Turning this hollow screw sets a pipette's volume, because its lower end is the plunger's upper stop. Heights count from the top of its fixed brass nut.

- **Nut:** M7 × 0.8, threaded from −7.5 to 0. Its top is the lower stop.
- **Plunger:** a 6 mm disc meets the screw's end at −22.5 mm for 20 µL, and 18 turns higher for 200 µL. The disc's hub, 3.8 mm across and 5 mm long, goes inside. Above it a 2.5 mm hexagonal rod slides through and turns the screw.
- **Counter ring:** 8.6 mm bore; its key, 1.35 mm wide, reaches to 3.6 mm from the axis, from 14 to 18 mm.
- **Lock:** jaws from 28 to 30.3 mm have 50 grooves a turn, module 0.3, 25°.
- **Stop pin:** underside at 45.7 mm, 1.65 to 4.15 mm off the axis.

Allow half a turn beyond each end of the range. Forced with 0.3 N m, the thread thrusts with about 340 N. Steam, 121 °C; 5,000 a year.

Thread, stops, keyway and lock teeth are all on one piece, so no play comes between them. It is turned from stainless 303, which cuts freely, then broached, hobbed and milled. Passivating protects it in steam.

- **Shank, 8.4 mm across and 30.5 mm long:** at 20 µL it reaches 30.9 mm, past the jaws. At 200 µL its lower end is at 14.8 mm, which leaves 3.2 mm of the key engaged.
- **25 teeth:** every second groove of the jaws takes one, so the screw still locks at 50 places a turn, and its teeth are coarser to cut.
- **Keyway, 1.5 mm:** it runs the whole shank, as the screw climbs past the ring.
- **Bore:** 4.3 mm from below takes the hub, and 3.2 mm from above clears the rod. Only about 9 mm between them is hexagonal, which keeps the broaching short.
- **Thread relief, 5.9 mm:** the weakest section has a 0.8 mm wall, or 12.8 mm². 340 N makes 27 MPa there. At the upper stop the pin pushes 2.9 mm off the axis, and this bending, 986 N mm on a section modulus of 14.5 mm³, can add 68 MPa. The sum, 95 MPa, is under half of this steel's yield strength of about 240 MPa.

CAD program (FreeCAD, mm):

```python
"""Volume screw. Z = 0 is the shank's lower end, which at 20 µL lies 0.4 mm above the nut's top."""

from math import acos, cos, pi, radians, sin, tan

import FreeCAD as App
import Part
from FreeCAD import Vector

THREAD_D, THREAD_L, RELIEF_D, RELIEF_L = 7, 22.9, 5.9, 2
SPLINE_TEETH = 25
SPLINE_MODULE = 0.3
SPLINE_ANGLE = 25
SPLINE_SHIFT = 0.5
SHANK_D, SHANK_L = SPLINE_MODULE * (SPLINE_TEETH + 2 + 2 * SPLINE_SHIFT), 30.5
KEYWAY_W = 1.5
SCREW_BORE, SCREW_BORE_L, SCREW_MOUTH, SCREW_MOUTH_L, SCREW_HEX = 4.3, 33, 3.2, 10.5, 2.55


def revolved(*points):
    """A solid about Z from its half section (radius, height)."""
    section = [Vector(x, 0, z) for x, z in points]
    face = Part.Face(Part.makePolygon(section + section[:1]))
    return face.revolve(Vector(0, 0, 0), Vector(0, 0, 1), 360)


def spline_section(count):
    """The teeth of the volume screw's shank, so many times round."""
    backlash = -4 * SPLINE_SHIFT * SPLINE_MODULE * tan(radians(SPLINE_ANGLE))
    return teeth(SPLINE_TEETH, SHANK_D / 2 - 2.25 * SPLINE_MODULE, SHANK_D / 2, [k * 360 / count for k in range(count)], SPLINE_MODULE, SPLINE_ANGLE, backlash, SHANK_L)


def teeth(count, root, tip, angles, module, pressure, backlash, length):
    """A root cylinder with involute teeth at the given angles."""
    pitch = module * count / 2
    base = pitch * cos(radians(pressure))
    foot = min(root, base) - 0.1

    def flank(r, side):
        involute = lambda at: tan(acos(min(base / at, 1))) - acos(min(base / at, 1))
        angle = (pi * module - backlash) / 4 / pitch + involute(pitch) - involute(r)
        return Vector(r * cos(angle), side * r * sin(angle), 0)

    lower, upper = [Part.Arc(*[flank(r, side) for r in (base, (base + tip) / 2, tip)]).toShape() for side in (-1, 1)]
    top = Part.LineSegment(flank(tip, -1), flank(tip, 1)).toShape()
    bottom = Part.makePolygon([flank(base, 1), flank(foot, 1), flank(foot, -1), flank(base, -1)])
    tooth = Part.Face(Part.Wire([lower, top, upper] + bottom.Edges)).extrude(Vector(0, 0, length))
    gear = Part.makeCylinder(root, length)
    return gear.multiFuse([tooth.rotated(Vector(0, 0, 0), Vector(0, 0, 1), angle) for angle in angles]).removeSplitter()


r, shank, tip = THREAD_D / 2, SHANK_D / 2, SCREW_BORE_L - THREAD_L

# the shank starts 1 mm oversize, with its end chamfer carried on outwards; the spline trims it
part = revolved((SCREW_BORE / 2, -THREAD_L), (r - 0.6, -THREAD_L), (r, 0.6 - THREAD_L), (r, -RELIEF_L), (RELIEF_D / 2, -RELIEF_L), (RELIEF_D / 2, 0),
                (shank + 1, 0), (shank + 1, SHANK_L - 1.5), (shank - 0.5, SHANK_L), (SCREW_MOUTH / 2, SHANK_L), (SCREW_MOUTH / 2, SHANK_L - SCREW_MOUTH_L),
                (0, SHANK_L - SCREW_MOUTH_L - 0.3 * SCREW_MOUTH), (0, tip + 0.3 * SCREW_BORE), (SCREW_BORE / 2, tip))

hex_r = SCREW_HEX / 2 / cos(pi / 6)
corners = [Vector(hex_r * cos(k * pi / 3), hex_r * sin(k * pi / 3), 0) for k in range(6)]
hexagon = Part.Face(Part.makePolygon(corners + corners[:1])).extrude(Vector(0, 0, SHANK_L))
part = part.cut(hexagon)

gaps = Part.makeCylinder(SHANK_D, SHANK_L).cut(spline_section(SPLINE_TEETH))
part = part.cut(gaps)

keyway = Part.makeBox(2, KEYWAY_W, SHANK_L, Vector(r, -KEYWAY_W / 2, 0))
part = part.cut(keyway)

result = part.removeSplitter()
Part.show(result)
```
